- Joins a robot's forearm tube to its rolling gripper, and holds the roll drive.
- Datum: the housing's rear face, z forward on the roll axis, mm.
- From behind: a 38 tube, 26 deep, with three M4 radially at z 17 (60°, 180°, 300°); a motor mount with a 33.08 spigot at z 26 to 29; a slip ring, 33 across, at z 44 to 66, to be locked.
- Two 6902 bearings (15 × 28 × 7) at z 90 and 165. The front one comes in from the front, already tight on the spindle.
- A camera clamp grips a 36 round at z 118 to 136.
- On top (0°): an electronics box over z -4 to 84, bedded in sealant, with M3 screws at z 9 and 54. Its wires enter at z 35. Before the box goes on, a 2.5 × 10 spring pin is driven in from above at z 34, to tie the spindle to the motor's shaft. The slip ring's leads must be fed into the spindle at z 80.
- Load: 6.8 kg at z 429. Rain.
- 150 a year.

Everything sits on one axis, so this is a turned part, in 6061-T6 for low mass at the arm's end. The outside is 48 over the tube socket and tapers to the clamp's 36.

The bore steps down from the rear: 38.1 for the tube, 33.1 for spigot and slip ring, 28 for the rear bearing, which stops against a 25 bore at z 97. The front seat opens forward. Only the rear seat is tight, by 0.01. The front one has 0.02 of play, so the spindle slides in with its bearing on.

A 12 mm hole at z 35 passes the wires and the spindle's pin, and a 9 mm window at z 77 lets a tool lead the slip ring's wires into the spindle. The box then covers both, and its sealant keeps the rain out. A set screw opposite, at z 55, locks the ring.

The window is the weak section. The load's 67 N at 352 mm and the gripper's weight make about 25 Nm there, or some 11 MPa.

CAD program (build123d, mm):

```python
"""Wrist housing."""

import math
from build123d import *

WRIST_SOCKET = 26
WRIST_SCREW_Z = 17
WRIST_SCREW_ANGLES = (60, 180, 300)
SLIP_RING_SET = 55
WRIST_WIRE_Z = 35
WRIST_PILOT = 33.1
WRIST_WINDOW_Z = 77
WRIST_BOX_Z = 40
WRIST_BOX_SCREWS = [(-31, 0), (14, 0)]
CLEAR = {2: 2.4, 2.5: 2.9, 3: 3.4, 4: 4.5, 5: 5.5, 6: 6.6}
LEAD_IN = 0.4
HOUSING_FIT = 0.01
X = Vector(1, 0, 0)
CUT = Mode.SUBTRACT
STANDING = (Align.CENTER, Align.CENTER, Align.MIN)


def steps(start, *lands, bore=False, lead=LEAD_IN):
    """A turned contour as (radius, z) points. Each land is (diameter, z of its end), or (diameter, z, end diameter) for a cone. Proud corners get a lead-in."""
    points, z, sign = [], start, -1 if bore else 1
    for k, (d, end, *cone) in enumerate(lands):
        r0, r1 = d / 2, (cone[0] if cone else d) / 2
        before = lands[k - 1][2 if len(lands[k - 1]) > 2 else 0] / 2 if k else None
        after = lands[k + 1][0] / 2 if k + 1 < len(lands) else None
        proud = lambda r, other: lead and not cone and (other is None or sign * (r - other) > 2 * lead)
        points += [(r0 - sign * lead, z), (r0, z + lead)] if proud(r0, before) else [(r0, z)]
        points += [(r1, end - lead), (r1 - sign * lead, end)] if proud(r1, after) else [(r1, end)]
        z = end
    return [p for k, p in enumerate(points) if k == 0 or p != points[k - 1]]


def bored(start, *lands, lead=LEAD_IN):
    return steps(start, *lands, bore=True, lead=lead)


WRIST_HOUSING = steps(0, (48, 62), (48, 72, 36), (36, 172)), bored(0, (38.1, WRIST_SOCKET), (WRIST_PILOT, 66), (28 - HOUSING_FIT, 97), (25, 165), (28.02, 172))


def ring(diameter, count, first=0):
    return [(diameter / 2 * math.cos(a), diameter / 2 * math.sin(a)) for a in (math.radians(first + 360 * k / count) for k in range(count))]


def outline(corners, plane=Plane.XY):
    """A sketch through corners (x, y), or (x, y, radius) where it is rounded."""
    if sum(a[0] * b[1] - a[1] * b[0] for a, b in zip(corners, corners[1:] + corners[:1])) < 0:
        corners = corners[::-1]
    with BuildSketch(plane) as sketch:
        Polygon(*[c[:2] for c in corners], align=None)
        for corner in corners:
            if len(corner) > 2 and corner[2]:
                fillet(sketch.vertices().sort_by_distance((*corner[:2], 0))[0], corner[2])
    return sketch.sketch


def rods(points, way, diameter, length, mode=Mode.ADD):
    with Locations(*[Plane(p, z_dir=way).location for p in points]):
        Cylinder(diameter / 2, length, align=STANDING, mode=mode)


def holes(points, way, diameter, depth, counterbore=None, sink=0):
    """Holes that enter at the points; counterbore is (diameter, depth), sink the width of a 90 degree mouth."""
    rods(points, way, diameter, depth, CUT)
    if counterbore:
        rods(points, way, *counterbore, CUT)
    if sink:
        with Locations(*[Plane(p, z_dir=way).location for p in points]):
            Cone(diameter / 2 + sink, diameter / 2, sink, align=STANDING, mode=CUT)


def turned(outside, bore):
    back = bore[::-1] if bore else [(0, outside[-1][1]), (0, outside[0][1])]
    revolve(outline(outside + back, Plane.XZ), Axis.Z)


def radial(diameter, z, angles):
    """Points on a round face, each with its way outward."""
    return [((x, y, z), Vector(x, y).normalized()) for angle in angles for x, y in ring(diameter, 1, angle)]


with BuildPart() as housing:
    turned(*WRIST_HOUSING)
    for at, out in radial(48, WRIST_SCREW_Z, WRIST_SCREW_ANGLES):
        holes([at], -out, CLEAR[4], 8)
    holes([(24, 0, WRIST_WIRE_Z)], -X, 12, 12)
    holes([(24, 0, WRIST_WINDOW_Z)], -X, 9, 13)  # to lead the slip ring's wires into the spindle
    holes([(24, 0, WRIST_BOX_Z + x) for x, _ in WRIST_BOX_SCREWS], -X, 3, 10)
    holes([(-24, 0, SLIP_RING_SET)], X, 4, 10)

result = housing.part
```
